- Carries the bracket of a small pump under a drone's spray tank.
- Datum: the tank's floor, z = 0, with x forward.
- Floor: flat HDPE, 3 mm thick. It must not be pierced.
- Bracket: one M4 screw along x, 19 mm below the floor, with its nut reached from behind.
- Pump: up to 1 kg; taken as 30 N in a hard landing, in any direction.
- Room: 55 mm below the floor before ground clearance suffers.
- Surroundings: chemicals, mud, washing.
- Yearly number: 1,000.

A floor that can't be pierced calls for a weld, and HDPE welds to HDPE. The lug is injection moulded.

It is a small bracket: a 24 × 30 mm top for the weld, an upright front plate with the screw hole, and two triangular cheeks between them. All walls are 3 mm at the root, so it cools evenly. The back is open, which gives access to the nut and lets the core draw straight down. It hangs 29 mm, well inside the 55 mm allowed.

At the weld, 30 N fore and aft at 19 mm makes 0.57 N m. The face's section modulus is 30 × 24² / 6 = 2,880 mm³, so the stress is 0.2 MPa.

The gate is on the back edge, clear of the welding face, so no stump holds the lug off the tank. The 4.5 mm hole is drilled in a jig afterwards, which saves a slide in the mould.

CAD program (CadQuery, mm):

```python
"""Pump lug. z = 0 is the face that is welded under the tank."""

import math
import cadquery as cq

LUG = (24, 30, 29, 3)  # length, width, drop, wall


def lean(degrees):
    return math.tan(math.radians(degrees))


def oblong(length, width, radius):
    """A rounded oblong."""
    return cq.Sketch().rect(length, width).vertices().fillet(radius).reset()


def grown(size, by):
    return size[0] + 2 * by, size[1] + 2 * by, size[2] + by


def pad(size, x, z, height, draft):
    """A rounded oblong hanging from z that widens downward."""
    top = oblong(*size).moved(cq.Location((x, 0, z)))
    bottom = oblong(*grown(size, height * lean(draft))).moved(cq.Location((x, 0, z - height)))
    return cq.Workplane("XY").placeSketch(bottom, top).loft()


LUG_HOLE = (4.5, 19)  # diameter, drop
drilled = True

length, width, drop, wall = LUG
taper = drop * lean(0.6)
lug = (
    cq.Workplane("XZ")
    .polyline([
        (-length / 2, 0),
        (1 - length / 2, -wall),
        (length / 2 - wall, -drop),
        (length / 2 - taper, -drop),
        (length / 2, 0),
    ])
    .close()
    .extrude(width / 2, both=True)
)
front = (
    cq.Workplane("YZ")
    .polyline([
        (-width / 2, 0),
        (taper - width / 2, -drop),
        (width / 2 - taper, -drop),
        (width / 2, 0),
    ])
    .close()
    .extrude(length, both=True)
)
lug = lug.intersect(front)
lug = lug.cut(pad((length + 10, width - 2 * wall, 1.5), -wall - 5, -wall, drop, 0.6))
if drilled:
    lug = lug.cut(
        cq.Workplane("YZ", origin=(0, 0, -LUG_HOLE[1]))
        .circle(LUG_HOLE[0] / 2)
        .extrude(length / 2, both=True)
    )

result = lug
```
